To change shoes, the wearer of a prosthetic foot presses a button that pushes a locking pin out of its seat. It must not be pressed by accident.

Depths are from the mouth of the collar round the button.

- Collar: 16 mm bore, 13 mm deep, then an 11.5 mm bore for the spring.
- Travel: 9 mm, ended by the button meeting the floor of the 16 mm bore.
- Return spring: 11 mm outside, 0.9 mm wire. It pushes the button outward with 13 N at rest and 23 N pressed.
- Pin: a 3 mm stem ends in a shoulder 8 mm down at rest. From it an M2.5 thread points outward, between 7 and 1.5 mm down. The pin's far end has a 1.5 mm slot for a driver, open to the other side of the ankle.
- The joint with the pin is tightened from outside, and must be removable.
- Mud, sweat, rain; 3,000 a year.

With the floor 13 mm down and 9 mm of travel, the button's underside must rest 4 mm below the mouth. I make the head 3 mm thick, so its face lies 1 mm sunk and a knock on the collar doesn't press it.

The head is 15.8 mm across, which leaves 0.1 mm all round in the collar. That is enough area for 23 N, but most fingers can't press it home: its face then lies 10 mm down the 16 mm bore, and an adult's index fingertip is about 16 to 20 mm wide. So I supply each foot with a blunt acetal peg, 12 mm thick and 40 mm long, to press it with. It has 2 mm of room all round in the collar, and 30 mm of it still stand out to hold when the button is home. The head's edges are chamfered by 0.5 mm so that it doesn't catch.

Behind it a 6 mm boss runs inside the spring, whose inner diameter is 9.2 mm, down to the pin's shoulder. It lengthens the M2.5 thread to 7 mm; the head alone would hold less than half of that.

A sunk round button can't be gripped, so two 2 mm holes, 10 mm apart, take a pin spanner, while a driver in the pin's slot keeps the pin from turning. Stainless 303 turns and taps easily and stands the wet. There is no hard wear here, so it stays unhardened.

CAD program (CadQuery, mm):

```python
"""Lock button. Z = 0 is its outer face, 1 mm below the collar's mouth at rest, and Z points into the ankle.

BUTTON_Y and the ends of BUTTON_THREAD are measured from the middle of the ankle, and don't shape this piece.
"""

import math
import cadquery as cq

SIDES = (-1, 1)
DRILL_POINT = 140


def tan(degrees):
    return math.tan(math.radians(degrees))


BUTTON_D = 16
BUTTON_T = 3
BUTTON_H = 7
BUTTON_Y = -28
BUTTON_THREAD = (2.5, 0.45, BUTTON_Y + 0.5, BUTTON_Y + BUTTON_H - 1)  # diameter, pitch, low end, high end


def drill(d, depth):
    """A drill with its point, standing on the origin and pointing up."""
    r = d / 2
    return (
        cq.Workplane("XZ")
        .polyline([(0, 0), (r, 0), (r, depth), (0, depth + r / tan(DRILL_POINT / 2))])
        .close()
        .revolve(360, (0, 0, 0), (0, 1, 0))
    )


result = (
    cq.Workplane("XY")
    .circle((BUTTON_D - 0.2) / 2)
    .extrude(BUTTON_T)
    .edges("%CIRCLE")
    .chamfer(0.5)
    .faces(">Z")
    .workplane()
    .circle(6 / 2)
    .extrude(BUTTON_H - BUTTON_T)
    .faces(">Z")
    .workplane()
    .hole(BUTTON_THREAD[0])
)
for s in SIDES:
    result = result.cut(drill(2, 1.8).translate((s * 5, 0, 0)))
```
